Two screws push warm, sticky rice out in lumps. A roller across their tips must pull the lumps apart and let the rice fall.

Datum: the roller's axis, mm.
- Shaft, supplied: hexagon 12 across flats and 138 long, with a 10 mm journal at each end. The roller stays on it for life.
- Bearing bushes: faces 144.6 apart.
- Screw tips: 43 behind the axis. Front wall: 39.8 ahead of it. Cover: 40 above.
- 250 rpm; 0.72 N m running, 1.14 N m when jammed, possibly all on one point.
- Rice at 75 °C.
- Washed daily in a sink, so no gap may hold starch.
- One per machine, 1,500 machines a year.

Separate claws on a shaft would leave joints full of starch. I mould the whole roller in PP over the shaft, and the hexagon takes the torque.

A 20 mm drum carries 32 claws in four rows. Neighbouring rows are offset by 9 mm, so each claw passes between the tracks of the next row, and the gaps between tracks are only about 5 to 7 mm. The tips run at 35.9 mm radius, 7 mm from the screws and 3.9 from the front wall. The drum is 143.6 mm long, 0.5 short of each bush.

Each claw is an oval, about 13.7 × 4.1 mm where it leaves the drum and 5 × 2.4 at the tip. It is wide in the direction of the push and thin across the rice. If a jam puts 1.14 N m on one tip, 32 N bends it hardest some 10 mm below the tip, with about 15 MPa. Warm PP has no great margin over that, so a jam needs testing. The taper also frees the claws from a mould parted through the axis.

The model, in CadQuery:

```python
"""Claw roller. Moulded in one closed piece over the shaft's hexagon, with four staggered rows of claws.

Drawn on end: the roller's axis is Z, with the drum's middle at the origin. In the machine it lies level, with Z to the right and Y up.
"""

import cadquery as cq

ROLLER_D = 72
DRUM_D = 20
ROLLER_HALF = 71.8
CLAW_PAIRS, CLAW_PITCH, CLAW_ROOT, CLAW_TIP = 16, 9, (15, 4.4), (5, 2.4)
ROLLER_HEX, HEX_HALF, JOURNAL = 12, 69, 10

claw = (
    cq.Workplane("YZ", origin=(ROLLER_HEX / 2, 0, 0))
    .ellipse(CLAW_ROOT[0] / 2, CLAW_ROOT[1] / 2)
    .workplane(offset=ROLLER_D / 2 - 0.1 - ROLLER_HEX / 2)
    .ellipse(CLAW_TIP[0] / 2, CLAW_TIP[1] / 2)
    .loft(ruled=True)
)

roller = cq.Workplane("XY").cylinder(2 * ROLLER_HALF, DRUM_D / 2).edges("%CIRCLE").fillet(2)
for k in range(CLAW_PAIRS):
    for turn in (0, 180):
        roller = roller.union(
            claw.rotate((0, 0, 0), (0, 0, 1), 90 * k + turn)
            .translate((0, 0, (k - (CLAW_PAIRS - 1) / 2) * CLAW_PITCH))
        )

hexagon = (
    cq.Workplane("XY")
    .transformed(offset=(0, 0, -HEX_HALF), rotate=(0, 0, 30))
    .polygon(6, ROLLER_HEX, circumscribed=True)
    .extrude(2 * HEX_HALF)
)
roller = roller.faces(">Z").workplane(origin=(0, 0, 0)).hole(JOURNAL).cut(hexagon)

result = roller
```
